This bracket holds a quadcopter's battery plug between two decks 31 mm apart. Datum: the middle standoff's axis, on the lower deck; x left, y aft.

- Standoffs, 6 mm thick, at x 0 and x -33. A third in the same row, at x 33, must stay clear.
- The plug's body is 27 x 13 x 18 mm, with a 44 x 13 mm flange and M3 holes 36 mm apart. The flange's back is centred at (-40, -28.5, 21.5) and faces right, turned 35 degrees forward. Two solder cups, 13 mm apart, point inward.
- Two capacitors, 12.5 mm thick, lie along y at x ±15, 8.5 mm up, from y -35.5 to -5.5. Steady them, but leave the vents at their aft ends free.
- Several thin leads run aft, at x 14 to 25 and 20 to 25 mm up.
- A battery strap crosses just under the upper deck near y -36.

Unplugging pulls with up to 80 N. Leads and capacitors get warm. 50 a year.

One piece can do all three jobs here, but its shape has openings in several directions. Sintered PA12 makes that without tooling or supports, and stands the warmth and the tugging.

Two sleeves, 10 mm thick and the full 31 mm high, slide over the standoffs. With only one, a pull on the plug would swivel the bracket. A 6 mm cross wall joins them and runs on to the left. The rest stops at 28 mm, so the strap has 3 mm under the upper deck.

At the right a frame stands round the plug's sides and back with 0.2 mm of play. Bosses behind the flange take brass M3 inserts, because the screws will be undone when a plug wears. I estimate 17 MPa at 80 N, still to be tested.

At the left a duct guides the leads aft. Below, open saddles fit over the capacitors' tops and leave their vents clear. Nothing holds the cans from below, so each is glued into its saddle with a dab of neutral-cure silicone, kept off the vent.

CAD program (FreeCAD, mm):

```python
"""Plug holder. Stands on two standoffs: the battery plug is screwed to its right end, the leads to the rear bay pass through its left, and the capacitors lie in saddles under it."""

import math

import FreeCAD as App
import Part
from FreeCAD import Vector

PLATE = 4
ARM_T = 10
SHORT_POST = 31
Z_BELLY = 2.5
Z_ARM = Z_BELLY + PLATE
Z_MID = Z_ARM + ARM_T
Z_DECK = Z_MID + PLATE
CORNERS = [(1, -1), (-1, -1), (-1, 1), (1, 1)]
INSERT_D, INSERT_L = 4, 5  # brass heat-set insert M3
POST_D = 6
WAIST_X, WAIST_Y = 33, 68
SLEEVE_BORE = POST_D + 0.3
SLEEVE_D = 10
PLUG = (27, 13, 18)
PLUG_PITCH = 13
FLANGE_W = 44
FLANGE_SCREWS = 36
PLUG_AT, PLUG_YAW = (-40, -28.5, 21.5), 35  # it faces the gap between the right propellers: the battery's leads pass the blades by 23 mm
PLUG_PLAY, PLUG_WALL, PLUG_FLOOR, PLUG_BOSS = 0.2, 2.5, 1.8, 8
STRAP_GAP = 3  # under the top plate, across the whole deck
DUCT_X, DUCT_Y, HOLDER_LOW = (13, 30), (-34, -4), 11.5
DUCT_WAY, CROSS_WALL, SHELF_Y, SHELF_TOP = ((6, 27.5), (18, 26.3)), (-4, 2), -13, 16.8
BOARD_T = 1.6
NUT_H = 2.4
GROMMET_H = 3.5
Z_ESC = Z_DECK + NUT_H + GROMMET_H
CAPACITOR = (12.5, 30)
CAPACITOR_XS = (15, -15)
Z_CAPACITOR = Z_ESC + BOARD_T + 1

X, Y, Z = Vector(1, 0, 0), Vector(0, 1, 0), Vector(0, 0, 1)


def rounded(corners):
    """A polygon from (x, y) or (x, y, corner radius)."""
    points = [Vector(c[0], c[1], 0) for c in corners]
    bends = []
    for i, corner in enumerate(corners):
        p = points[i]
        if len(corner) > 2 and corner[2]:
            radius = corner[2]
            a = (points[i - 1] - p).normalize()
            b = (points[(i + 1) % len(points)] - p).normalize()
            half = a.getAngle(b) / 2
            reach = radius / math.tan(half)
            middle = p + (a + b).normalize() * (radius / math.sin(half) - radius)
            bends.append((p + a * reach, middle, p + b * reach))
        else:
            bends.append((p,))
    edges = []
    for i, bend in enumerate(bends):
        if len(bend) == 3:
            edges.append(Part.Arc(*bend).toShape())
        edges.append(Part.LineSegment(bend[-1], bends[(i + 1) % len(bends)][0]).toShape())
    return Part.Face(Part.Wire(edges))


# origin on the plug's axis, x along the flange, y into the holder
PLUG_SEAT = App.Placement(Vector(*PLUG_AT), App.Rotation(Z, PLUG_YAW - 90)).toMatrix()
FLANGE_HOLES = [(s * FLANGE_SCREWS / 2, 0) for s in (1, -1)]

top, (front, back) = SHORT_POST - STRAP_GAP, DUCT_Y
flange, inner, deep = FLANGE_W / 2, PLUG[0] / 2 + PLUG_PLAY, PLUG[2] + PLUG_PLAY

duct = rounded([(front, HOLDER_LOW + 5, 2), (front + 6, HOLDER_LOW, 3), (back, HOLDER_LOW, 3), (back, top), (front, top)]).extrude(Z * (DUCT_X[1] - DUCT_X[0]))
duct = duct.transformed(App.Placement(Vector(DUCT_X[0], 0, 0), App.Rotation(Y, Z, X, "XYZ")).toMatrix())
duct = duct.makeChamfer(1.2, [e for e in duct.Edges if e.BoundBox.XMin > DUCT_X[1] - 0.1 and e.CenterOfMass.z < top - 1])

wall = rounded([(-WAIST_X, CROSS_WALL[0]), (WAIST_X - 4, CROSS_WALL[0]), (WAIST_X - 4, CROSS_WALL[1], 2), (-WAIST_X, CROSS_WALL[1])]).extrude(Z * (top - HOLDER_LOW))
wall.translate(Z * HOLDER_LOW)

shelf_w = 2 * CAPACITOR_XS[0] + CAPACITOR[0] + 3
shelf = Part.makeBox(shelf_w, CROSS_WALL[0] - SHELF_Y, SHELF_TOP - HOLDER_LOW, Vector(-shelf_w / 2, SHELF_Y, HOLDER_LOW))

# the frame round the plug
frame = rounded([(flange, 0, 1), (flange, PLUG_BOSS, 2), (inner + PLUG_WALL, PLUG_BOSS + 4), (inner + PLUG_WALL, deep + PLUG_WALL, 2), (-flange, deep + PLUG_WALL), (-flange, 0, 1)]).extrude(Z * PLUG[1])
frame.translate(Z * (-PLUG[1] / 2))
frame = frame.cut(Part.makeBox(2 * inner, deep, PLUG[1] + 2, Vector(-inner, 0, -PLUG[1] / 2 - 1)))
floor = Part.makeBox(FLANGE_W - 2, PLUG_BOSS, PLUG_FLOOR, Vector(1 - flange, 0, -PLUG[1] / 2 - PLUG_FLOOR))

holder = duct.multiFuse([wall, shelf, frame.transformed(PLUG_SEAT), floor.transformed(PLUG_SEAT)]).removeSplitter()

bores = [Part.makeCylinder(INSERT_D / 2, INSERT_L + 1.5, Vector(x, y, 0), Y) for x, y in FLANGE_HOLES]
bores += [Part.makeCylinder(4.2, deep + PLUG_WALL, Vector(s * PLUG_PITCH / 2, 0, 0), Y) for s in (1, -1)]
for bore in bores:
    holder = holder.cut(bore.transformed(PLUG_SEAT))

posts = [Vector(0, 0, 0), Vector(-WAIST_X, 0, 0)]
holder = holder.multiFuse([Part.makeCylinder(SLEEVE_D / 2, SHORT_POST, p) for p in posts]).removeSplitter()
for p in posts:
    holder = holder.cut(Part.makeCylinder(SLEEVE_BORE / 2, SHORT_POST + 2, p - Z))

way = rounded([(DUCT_WAY[0][a > 0], DUCT_WAY[1][b > 0], 2) for a, b in CORNERS]).extrude(Z * (-2 * front))
holder = holder.cut(way.transformed(App.Placement(Vector(0, -front, 0), App.Rotation(X, 90)).toMatrix()))

for x in CAPACITOR_XS:  # open aft, over the cans' vents
    holder = holder.cut(Part.makeCylinder(CAPACITOR[0] / 2 + 0.05, 2 * WAIST_Y, Vector(x, -WAIST_Y, Z_CAPACITOR - Z_DECK), Y))

result = holder.removeSplitter()
Part.show(result)
```
